- Three-sided wall round the column of a palletizing robot. All supplies enter through its end face.
- Datum: column axis x = y = 0, floor z = 0.
- Outer faces at y = ±210 and x = -262. Removable side panels begin at x = -86.
- Below, a flange with its top at z = 123, which reaches 18 mm outside the wall and has corners rounded to 38 mm; above, a roof with its underside at z = 983, flush with the wall and with corners rounded to 20 mm. Both are welded on.
- In the end face, as (y, z):
  - 22 mm main switch (-124, 555)
  - M20 cable glands (0, 530), (45, 530), (140, 330)
  - M12 socket with an M16 mounting thread (140, 620)
  - air filter on M5 screws (-82, 470), (-54, 470), its 10 mm tube through (-68, 484)
- On the inside of the end face, an M6 earth stud, welded on at (-46, 648).
- Users tug at cables and hoses. Dust and drips.
- 100 a year.

With every connection in one face, that face should be flat, stiff and free of seams. I bend a single 2 mm DC01 sheet into a U, 860 mm high, with two legs of 174 mm that brace the end against pulls on cables. The flange and roof welded to its edges close the box.

The bends have an 18 mm inside radius, so the outside matches the roof's 20 mm corners, and the flange's 38 mm corners run round it at an even 18 mm. The legs stop at x = -88, which leaves a 2 mm seam to the side panels. Left open, both seams let dust and drips in to the main switch over the whole height. So once the cover is welded and painted, a strip of EPDM rubber 30 mm wide and 2 mm thick is glued inside each leg: 15 mm of it holds on the leg, 2 mm spans the seam and 13 mm lies behind the panel. It runs from the level of the flange's underside up to the roof, 863 mm, with two corners cut away: one 15 mm wide and 3 mm high, where it stands on the flange, which ends with the legs; and one 13 mm wide and 5 mm high, to clear the panel's top lip. The panels' far edges leave the same seam to the rest of the cabinet; I ask the designer of that wall for a strip there too, also with 13 mm behind the panel.

All holes are cut by laser in the flat sheet: Ø22.3 for the switch, Ø20.3 for the glands, Ø16.2 for the socket, Ø5.5 for the filter's screws and Ø14 for its tube. The outermost ends about 150 mm from the middle, 40 mm before the bend begins, so none is pulled out of shape.

CAD program (OpenSCAD, mm):

```openscad
// End cover.

$fn = 96;
eps = 0.01;

CLEAR_5 = 5.5;
BASE_H = 120;
SHEET = 2;
CAB_X0 = -262;
CAB_HALF = 210;
ROOF = 985;
CORNER = 20;
SEAM_X = -87;
SEAM = 2;
RIM_T = 3;
WALL_Z0 = BASE_H + RIM_T;
WALL_Z1 = ROOF - SHEET;
PANEL_HOLE = 22.3;
SWITCH_AT = [-124, 555];  // main switch and air filter on the square end: y, z
FILTER_AT = [-68, 470];
GLAND_AT = [[0, 530], [45, 530], [140, 330]];  // mains, carton sensor, pallet sensors
SCANNER_AT = [140, 620];  // M12 socket for an area scanner or light curtain
SCANNER_HOLE = 16.2;

END_X1 = SEAM_X - SEAM / 2;  // the legs end here; a rubber strip, glued inside each after painting, covers the seam to the side panel

FILTER_SCREWS = [for (side = [-1, 1]) FILTER_AT + [side * 14, 0]];
FILTER_PORT = FILTER_AT + [0, 14];

// Rounded cabinet outline with corner radius r; it runs on past the seam.
module outline(r) {
    offset(r = r)
        translate([CAB_X0 + CORNER, CORNER - CAB_HALF])
            square([END_X1 - CAB_X0, 2 * (CAB_HALF - CORNER)]);
}

// The section of the bent sheet.
module strip() {
    intersection() {
        difference() {
            outline(CORNER);
            outline(CORNER - SHEET);
        }
        translate([CAB_X0 - 1, -CAB_HALF - 1])
            square([END_X1 - CAB_X0 + 1, 2 * CAB_HALF + 2]);
    }
}

// Holes through the square end, at y, z.
module drill(spots, d) {
    for (p = spots)
        translate([CAB_X0 - eps, p[0], p[1]])
            rotate([0, 90, 0])
                cylinder(d = d, h = SHEET + 2 * eps);
}

module end_cover() {
    difference() {
        translate([0, 0, WALL_Z0])
            linear_extrude(height = WALL_Z1 - WALL_Z0)
                strip();
        drill([SWITCH_AT], PANEL_HOLE);
        drill(GLAND_AT, 20.3);
        drill([SCANNER_AT], SCANNER_HOLE);
        drill(FILTER_SCREWS, CLEAR_5);
        drill([FILTER_PORT], 14);
    }
}

end_cover();
```
